The weapon of a small combat robot turns on an upright 10 mm spindle in two ball bearings. They need a precise seat inside a printed plastic tower, which is neither round nor straight enough itself. Heights are from the tower's top face, up positive.
- Tower: bore 22.3 mm, 24 mm deep and open below; outside 27 mm.
- Upper bearing 6900 (22 x 10 x 6), from +2 to +8. It must hold the rotor both up and down.
- Lower bearing 6800 (19 x 10 x 5), from -24 to -19. It goes in from below after the spindle and must be free to slide lengthwise.
- Screw heads turn above, at +12.5.
- A sideways shove of 100 N at +79 gives 379 N on the upper bearing and 279 N on the lower.
- Two are needed a year.

What matters is that the two seats are in line, so both are bored in a single chucking of one aluminium sleeve. The sleeve is then glued into the tower. A gap of 0.15 mm all round takes up the print's errors, and however the glue sets, the bearings stay in line with each other.

The sleeve is 22 mm outside, with a 25 mm collar that rests on the tower's top and fixes the height. The lower bore is 19 mm right through, so that bearing slides in from below and floats. Above it the bore widens to 21.98 mm, a light press for the 6900. The step holds the bearing from below, and a circlip in a groove, 23 mm across and 1.1 mm wide, holds it from above. A land of 1.5 mm remains over the groove. The top ends at +10.6, which leaves 1.9 mm to the turning screw heads. Small chamfers at both mouths start the bearings straight.

The part in FreeCAD (millimetres):

```python
"""Bearing housing. Both seats are bored in one chucking, so they lie in line however the glue sets.

The part stands upright with z = 0 at its lower end, 24 below the tower's top.
TOWER_TOP and the constants that end in _Z are heights above the floor on which the robot stands.
"""

import FreeCAD as App
import Part
from FreeCAD import Vector

UPPER_BEARING = (22, 6, 13.8)  # 6900: outside, width, inner ring; a shoulder and a circlip hold it
LOWER_BEARING = (19, 5, 12.9)  # 6800; its outer ring slides in the housing's bore
BEARING_PRESS = 0.02  # N7
LOWER_BEARING_Z = 31
SPACER_L = 21
UPPER_BEARING_Z = LOWER_BEARING_Z + LOWER_BEARING[1] + SPACER_L
CIRCLIP_Z = UPPER_BEARING_Z + UPPER_BEARING[1]
CIRCLIP_GROOVE = 23  # groove diameter
CIRCLIP_SLOT = 1.1  # groove width
CIRCLIP_LAND = 1.5
HOUSING_D = 22
HOUSING_COLLAR_D = 25
HOUSING_L = CIRCLIP_Z + CIRCLIP_SLOT + CIRCLIP_LAND - LOWER_BEARING_Z
TOWER_TOP = 55  # the collar rests here
SEAT_LEAD_IN = 0.3

collar, seat, groove = (z - LOWER_BEARING_Z for z in (TOWER_TOP, UPPER_BEARING_Z, CIRCLIP_Z))
housing = Part.makeCylinder(HOUSING_D / 2, collar)
housing = housing.fuse(Part.makeCylinder(HOUSING_COLLAR_D / 2, HOUSING_L - collar, Vector(0, 0, collar)))
housing = housing.cut(Part.makeCylinder(LOWER_BEARING[0] / 2, HOUSING_L))
housing = housing.cut(
    Part.makeCylinder((UPPER_BEARING[0] - BEARING_PRESS) / 2, HOUSING_L - seat, Vector(0, 0, seat))
).removeSplitter()

lower_edges = [e for e in housing.Edges if abs(e.CenterOfMass.z) < 0.01]
seat_edges = [
    e for e in housing.Edges
    if abs(e.CenterOfMass.z - HOUSING_L) < 0.01 and e.Curve.Radius < HOUSING_D / 2
]
housing = housing.makeChamfer(SEAT_LEAD_IN, lower_edges + seat_edges)
housing = housing.cut(Part.makeCylinder(CIRCLIP_GROOVE / 2, CIRCLIP_SLOT, Vector(0, 0, groove)))

result = housing
Part.show(result)
```
